Design the swinging blade of a one-handed plastic pipe cutter, 100,000 a year. With the blade pin (5.9 mm) as datum and the blade half closed, the pipe lies in a cradle of 21.3 mm radius centred at (-29, -0.7); the blade must clear a 42.2 mm pipe when turned 56 degrees back, and pass the whole cradle when turned 52 degrees on. It runs in a slot 2.8 mm wide, opens against a wall from (15, 34) to (18.4, 43.3), and is stepped 10 degrees at a time by two pawls with noses of 0.8 mm radius, working near (30, -8) and (25, -17) with up to 2.4 kN; a 5 mm lug, 17 mm from the pin at 52 degrees, swings it open and must stay behind when the blade is drawn out. The edge meets 2 kN.

O1 strip 2.5 mm thick leaves 0.3 mm of play in the slot. The outline, teeth and holes are pierced and blanked together; the blade is then hardened to about 55 HRC, ground and given a slip coat.

Two straight edges meet at 150 degrees, so on small pipe a point pierces the wall before the rest slices. Bevels 15 mm wide make a slim wedge of about 8 degrees, and the last half millimetre is honed at 20 degrees a side so that the edge does not crumble.

Twelve tooth roots, 10 degrees apart, cover the 108 degrees of travel. Each is about 2 mm deep after rounding, with a 0.85 mm root radius, so the pawl's nose beds in it: 2400 / (1.6 × 2.5) = 600 MPa of bearing, which calls for hardened steel.

The lug's notch is open at the back, so the blade slides off it. A rounded beak on the back meets the stop wall. The blade also has an eye and a slit.

The part in CadQuery (millimetres):

```python
"""Blade."""

from math import cos, radians, sin, tan
import cadquery as cq


def polar(r, angle, centre=(0, 0)):
    return centre[0] + r * cos(radians(angle)), centre[1] + r * sin(radians(angle))


BORE = 6
BLADE_T, BEVEL, LAND, HONE, KEEN = 2.5, 15, 0.35, 20, 0.04  # bevel width; its land is honed at 20 deg a side
ROOT_R, TIP_R, PITCH, TEETH, FIRST_FLANK, UNDERCUT = 29, 31.8, 10, 13, -71, 0.5
PAWL_NOSE = 0.8  # the radius of both pawls' noses, which bed in the roots
EDGE = [(-52.2, 13.2), (-27.6, -1), (-7, -1)]
FLANKS = [FIRST_FLANK + k * PITCH for k in range(TEETH)]
NOTCH = [(17.7, 26, 1), (12.05, 10.35, 2.55), (7.55, 11.1, 2.55), (9.4, 32.7, 4)]  # takes the return arm's lug
BLADE = [(*EDGE[0], 0.5), (*EDGE[1], 0.5), (*EDGE[2], 0.8), (-6, -4.6, 2), (6.2, -10.7, 20), (*polar(TIP_R, FIRST_FLANK - UNDERCUT), 0.4),
         *[corner for a in FLANKS[1:] for corner in ((*polar(ROOT_R, a), PAWL_NOSE + 0.05), (*polar(TIP_R, a - UNDERCUT), 0.4))],
         *NOTCH, (-11, 35.5, 22), (-23.5, 28.5, 2.7), (-24.7, 33.5, 2.5), (-21.5, 38.5, 2.1), (-33, 37, 22), (-51.5, 22.5, 20)]
EYE_AT, EYE_D = (-24.7, 15.4), 7.8
SLIT, SLIT_W = [(-11, 27.3), (-4, 27.6)], 3.2


def outline(workplane, corners):
    """A closed outline through corners (x, y, radius)."""
    points = [cq.Vector(x, y, 0) for x, y, _ in corners]
    for i, (x, y, r) in enumerate(corners):
        corner = points[i]
        back = (points[i - 1] - corner).normalized()
        ahead = (points[(i + 1) % len(points)] - corner).normalized()
        half = back.getAngle(ahead) / 2
        start = corner + back * (r / tan(half))
        end = corner + ahead * (r / tan(half))
        middle = corner + (back + ahead).normalized() * (r / sin(half) - r)
        workplane = workplane.lineTo(start.x, start.y) if i else workplane.moveTo(start.x, start.y)
        workplane = workplane.threePointArc((middle.x, middle.y), (end.x, end.y))
    return workplane.close()


def bevel_lines():
    """The two lengths of the edge as the wheel follows them: on past the tip and the point, but 0.2 mm short of the heel."""
    tip, point, heel = [cq.Vector(x, y, 0) for x, y in EDGE]
    return [(tip + (tip - point) * 0.2, point + (point - tip) * 0.2), (point + (point - heel) * 0.3, heel - cq.Vector(0.2, 0, 0))]


blade = (
    outline(cq.Workplane("XY", origin=(0, 0, -BLADE_T / 2)), BLADE)
    .moveTo(0, 0).circle(BORE / 2)
    .moveTo(*EYE_AT).circle(EYE_D / 2)
    .extrude(BLADE_T)
)

slit_start, slit_end = [cq.Vector(x, y, -BLADE_T) for x, y in SLIT]
slit_run = slit_end - slit_start
slit = (
    cq.Workplane(cq.Plane(origin=(slit_start + slit_end) * 0.5, xDir=slit_run, normal=(0, 0, 1)))
    .slot2D(slit_run.Length + SLIT_W, SLIT_W)
    .extrude(2 * BLADE_T)
)
blade = blade.cut(slit)

rise, hone = (BLADE_T - LAND) / 2 / BEVEL, tan(radians(HONE))
knee = (LAND - KEEN) / 2 / (hone - rise)
wedge = [(-0.05, KEEN / 2 - 0.05 * hone), (knee, KEEN / 2 + knee * hone), (BEVEL, BLADE_T / 2), (BEVEL, 2), (-0.05, 2)]
for start, end in bevel_lines():
    run = end - start
    across = cq.Plane(origin=start, xDir=cq.Vector(0, 0, 1).cross(run), normal=run)
    for side in (1, -1):
        blade = blade.cut(
            cq.Workplane(across).polyline([(x, side * z) for x, z in wedge]).close().extrude(run.Length)
        )

result = blade
```
